We need a plain bearing for the upper end of a punch press's connecting rod, one for each of 120 machines a year. It sits in the rod's bore, 170 mm in diameter and 110 wide, and runs on a hardened and ground eccentric of 149.84. Once fitted it should have 0.16 of play for the oil film.

The eccentric pushes down on it with up to 300 kN at each hit. In thin sheet it turns at 300 rpm; heavy hits go at about 95.

Oil comes in small doses through a 6 mm way from the top of the rod, at the middle of the bore's width. The same way goes on from the bottom of the bore to the wrist pin, which has no other supply, so this bearing must pass oil on at every position of the shaft.

Pressure decides the material: 300 000/(150 × 100) = 20 N/mm², with the oil groove's width taken off. Tin bronze CuSn12 carries that on a hardened shaft with little oil. The bush is turned from continuously cast tube, so little bronze becomes chips.

It is pressed in, so its outside is 170.08 for the 170 bore. That squeezes the bore by about 0.07. It is therefore turned to 150.07, closes to 150, and leaves the 0.16 of play. The wall is 10 and the length 110, the rod's full width. Chamfers of 1 at the ends help it into the rod.

A groove 10 wide and about 1.5 deep runs round the middle of the bore. Two 6 mm holes meet it, at top and bottom, in line with the rod's oil way. Oil flows in at the top, round the shaft, and out to the wrist pin wherever the eccentric stands.

The model, in CadQuery:

```python
"""Big end bush, drawn standing on one end: z is its axis, and x runs up and down in the rod."""

import cadquery as cq

ECCENTRIC_D = 150
ECCENTRIC_W = 110
BIG_END = (ECCENTRIC_D + 20, 240)


def pressed(d):
    """The diameter of a bush or pin that is pressed into a bore of d, about H7/s6."""
    return d + round(0.03 + d / 3400, 2)


def bush_bore(inside, outside):
    """The bore of a loose bush, which closes to inside when it is pressed into a bore of outside."""
    return inside + round((pressed(outside) - outside) * inside / outside, 2)


OIL_WAY = 6
inside = ECCENTRIC_D
outside = BIG_END[0]
long = ECCENTRIC_W
lead = 1

bush = (
    cq.Workplane("XY")
    .circle(pressed(outside) / 2)
    .circle(bush_bore(inside, outside) / 2)
    .extrude(long)
    .faces("|Z")
    .edges()
    .chamfer(lead)
)

# oil groove
groove = cq.Workplane("XY", origin=(0, 0, long / 2 - 5)).circle((inside + 3) / 2).extrude(10)
oil_way = cq.Workplane("YZ", origin=(0, 0, long / 2)).circle(OIL_WAY / 2).extrude(outside, both=True)

result = bush.cut(groove).cut(oil_way)
```
